Cables turn a corner inside the hollow end of a robot's forearm. Fitters reach them through an opening in its side, and this part closes that opening.

Positions run from the wrist axis, x toward the elbow and y up.
- The rim is flat. Its outline runs taut round four circles: radius 101.6 at (0, 0), 17.6 at (178, -14), 17.6 at (172, 84) and 21.6 at (-58, 74).
- The cast wall behind the rim is about 7 thick.
- M6 threads: (-64, 82), (50, 92), (178, 90), (183, -18), (40, -84), (-38, -85), (-91, -20).
- Nothing may overhang the rim by more than 1 mm.
- It must stand knocks and shield the cables, which are sealed themselves, from splashes.
- It comes off with one hand tool.

A flat rim needs only a flat cover, so this is a single blank of S235, laser-cut, with no bends. The laser follows the curved outline as easily as a straight one.

The outline repeats the rim's four circles with radii of 102, 18, 18 and 22. It so covers the whole thin wall and stands out only 0.4 mm, which hides the scatter of the casting without leaving a ledge.

At 3 mm the plate stays flat between seven screws and takes a knock. The holes are 7 mm for M6, which lets all seven screws start by hand although the threads lie in a casting. The blank is tumbled, since a fitter holds it by its edges.

CAD program (CadQuery, mm):

```python
"""Wrist lid. The origin lies on the elbow's axis, so the wrist axis is at x = -1300; x and y point as in the brief."""

import math
import cadquery as cq


def polar(radius, angle, centre=(0, 0)):
    return centre[0] + radius * math.cos(math.radians(angle)), centre[1] + radius * math.sin(math.radians(angle))


FOREARM = 1300
LID_T = 3
NOSE = ((-FOREARM, 0, 104), (-FOREARM + 178, -14, 20), (-FOREARM + 172, 84, 20), (-FOREARM - 58, 74, 24))
NOSE_SCREWS = [(x - FOREARM, y) for x, y in ((-64, 82), (50, 92), (178, 90), (183, -18), (40, -84), (-38, -85), (-91, -20))]


def belt(circles, grow=0):
    """The outline drawn taut round circles (x, y, radius), anticlockwise; a negative radius is a hollow."""
    rounds = [((x, y), r + grow) for x, y, r in circles]
    normals = []
    for (a, ra), (b, rb) in zip(rounds, rounds[1:] + rounds[:1]):
        heading = math.degrees(math.atan2(b[1] - a[1], b[0] - a[0]) - math.acos((ra - rb) / math.dist(a, b)))
        normals.append(heading)
    centre, r = rounds[0]
    outline = cq.Workplane("XY").moveTo(*polar(r, normals[-1], centre))
    for k, (centre, r) in enumerate(rounds):
        enter, leave = normals[k - 1], normals[k]
        sweep = (leave - enter) % 360 if r > 0 else -((enter - leave) % 360)
        if k > 0:
            outline = outline.lineTo(*polar(r, enter, centre))
        outline = outline.threePointArc(polar(r, enter + sweep / 2, centre), polar(r, leave, centre))
    return outline.close()


def plate(outline, t, *holes):
    """A flat piece; holes are (diameter, spots)."""
    for d, spots in holes:
        outline = outline.pushPoints(spots).circle(d / 2)
    return outline.extrude(t)


result = plate(belt(NOSE, -2), LID_T, (7, NOSE_SCREWS))
```
